- End plate of a small hand-set slide; one closes each end. Use one design for both.
- Datum: the lead screw's axis, on the plate's inner face; x sideways, y up.
- Slide base: its end face covers x -29 to -15 and y ±42, with M4 threads at (-22, ±32). Its back, at x = -29, is screwed to a flat block that also covers 7 mm of the front plate's thickness.
- Two 10 mm guide rods at (0, ±32) enter the plate by 3 mm; their ends are tapped M4 and chamfered 0.5 mm.
- The screw runs in an 8 x 16 x 5 mm ball bearing. Its 8 mm shaft passes out through the front plate.
- A clamp block sits on the outside, held by M3 screws at (5.4, 11) and (5.4, 19).
- A plate carried by the slide passes at x = 13.
- Each rod end carries about 60 N.
- 200 a year.

Rods and bearing must line up across two plates, so I mill the plate from 6061-T6 and bore all three seats in one set-up.

It is 39.5 x 84 mm, from x = -28.5 to 11. That leaves 3 mm of wall beside the bearing and 2 mm to the part sweeping past. At 10 mm thick there is room for a 3 mm rod seat and a countersunk M4 head from outside, with 4.5 mm of metal between them. The seat's lead-in and the rod's chamfer leave 2 mm to bear, so a rod's 60 N presses on its seat with only 60 / (10 x 2) = 3 MPa.

The edge at x = -28.5 stands 0.5 mm back from the base's back and so clears the block behind it. With a flush edge, a plate that sits 0.1 mm proud would hold the base off that block.

The bearing seat is 16.01 mm wide and 5.1 mm deep. Behind it a 13 mm hole clears the shaft and leaves a shoulder for the outer ring.

Both plates get the M3 threads, though only the front one uses them. One piece then fits either end.

The part in OpenSCAD (millimetres):

```openscad
// Cross end.

$fn = 96;
eps = 0.01;

CLEARANCE = 4.5;  // M4
SUNK_HEAD = 2.24;  // ISO 10642, in diameters
LEAD_IN = 0.5;
SLIP = 0.03;
BEARING_FIT = 0.01;  // journals k6, seats H7
END_FLOAT = 0.3;
B688 = [8, 16, 5];  // bore, outside, width
CROSS_SEAT = B688[1] + BEARING_FIT;
ROD_SEAT = 3;
SLIDER_SIZE = [46, 110, 68];
CROSS_X = 52;
CROSS_H = 84;
CROSS_BASE_T = 14;
CROSS_END_T = 10;
CROSS_END_W = 39.5;
CROSS_END_GAP = 0.5;  // keeps the plate off the block behind the base
CROSS_BACK = SLIDER_SIZE[0] / 2 - CROSS_X;
CROSS_ROD_D = 10;
CROSS_ROD_Z = 32;
CROSS_RODS = [for (s = [-1, 1]) [0, s * CROSS_ROD_Z]];
CROSS_PORTS = [for (s = [-1, 1]) [CROSS_BACK + CROSS_BASE_T / 2, s * CROSS_ROD_Z]];
CROSS_CLAMP_FIX_AT = [[-19, 5.4], [-11, 5.4]];
CROSS_CLAMP_FIX = 3;


module oblong(x0, x1, y0, y1, r) {
    translate([x0 + r, y0 + r])
        offset(r = r)
            square([x1 - x0 - 2 * r, y1 - y0 - 2 * r]);
}

// Cutters go down from a face at z = 0.
module drilled(d, depth) {
    translate([0, 0, -depth])
        cylinder(d = d, h = depth + eps);
}

module taper(d0, d1, start, end) {
    translate([0, 0, start])
        cylinder(d1 = d0, d2 = d1, h = end - start);
}

module countersunk(d, depth) {
    drilled(CLEARANCE, depth);
    taper(d, SUNK_HEAD * d + 2 * eps, -(SUNK_HEAD - 1) * d / 2, eps);
}

// A bored seat with its lead-in.
module seat(d, depth) {
    drilled(d, depth);
    taper(d - 2 * eps, d + 2 * LEAD_IN + 2 * eps, -LEAD_IN - eps, eps);
}


difference() {
    linear_extrude(CROSS_END_T)
        oblong(CROSS_BACK + CROSS_END_GAP, CROSS_BACK + CROSS_END_GAP + CROSS_END_W,
               -CROSS_H / 2, CROSS_H / 2, 1);

    translate([0, 0, CROSS_END_T]) {
        for (p = concat(CROSS_PORTS, CROSS_RODS))
            translate(p) countersunk(4, CROSS_END_T + eps);
        drilled(13, CROSS_END_T + eps);
        for (p = CROSS_CLAMP_FIX_AT)
            translate([p[1], -p[0]]) drilled(CROSS_CLAMP_FIX, CROSS_END_T + eps);
    }

    mirror([0, 0, 1]) {
        for (p = CROSS_RODS)
            translate(p) seat(CROSS_ROD_D + SLIP, ROD_SEAT);
        seat(CROSS_SEAT, B688[2] + END_FLOAT / 3);  // 688 bearing
    }
}
```
